Two of these stand beside the engine of a radio-controlled mower, to fend off branches and take the hands of people pushing it. We need 800 a year. Dimensions run from the foot of the front leg, rearward and up.

- Foot plates: at 0 and at 542 rearward, both at height 0; the legs are welded on upright.
- A 25 mm cross tube is welded to the front leg at height 102.
- A wheel motor, 103 in diameter, lies crosswise under the rail, its axis 102 rearward and 62 up.
- The fuel cap inboard reaches height 292 at 516 rearward; the rail must stand higher there.
- Sideways there is 119 between engine and tyre.
- Total height at most 370.
- Branches met when driving forward should ride up and over.
- Load: 300 N sideways, 485 rearward and 300 up.
- Outdoors, wet.

A single bent tube gives both legs and the top bar with no joints between the feet. I use S235 tube, 25 × 2, with both bends in one plane, because the gap between engine and tyre is narrow.

The front leg rises towards a corner at 146, so the bar passes over the motor. From there it climbs rearward at 18°, and branches slide up it. Its highest point is 314, and beside the middle of the fuel cap it still stands about 15 higher than the cap.

Both bends have a radius of 55, so the bender keeps one tool.

If the rear leg took the whole shove alone, it would see 300 N × 0.30 m = 90 N m. On a section modulus of 770 mm³ that is 117 MPa, half of yield. The welded foot joints need their own proof load. The tube is powder coated after welding.

The part in build123d (millimetres):

```python
"""Guard rail. Its origin is the foot of the front leg."""

from math import radians, tan
from build123d import *

TUBE_D = 25
TUBE_WALL = 2
RAIL_SPAN = 542
RAIL_LEG = 146
RAIL_SLOPE = 18
RAIL_R = 55

top = RAIL_LEG + RAIL_SPAN * tan(radians(RAIL_SLOPE))
with BuildPart() as rail:
    with BuildLine(Plane.YZ) as path:
        FilletPolyline((0, 0), (0, RAIL_LEG), (RAIL_SPAN, top), (RAIL_SPAN, 0), radius=RAIL_R)
    with BuildSketch():
        Circle(TUBE_D / 2)
        Circle(TUBE_D / 2 - TUBE_WALL, mode=Mode.SUBTRACT)
    sweep(path=path.line)

result = rail.part
```
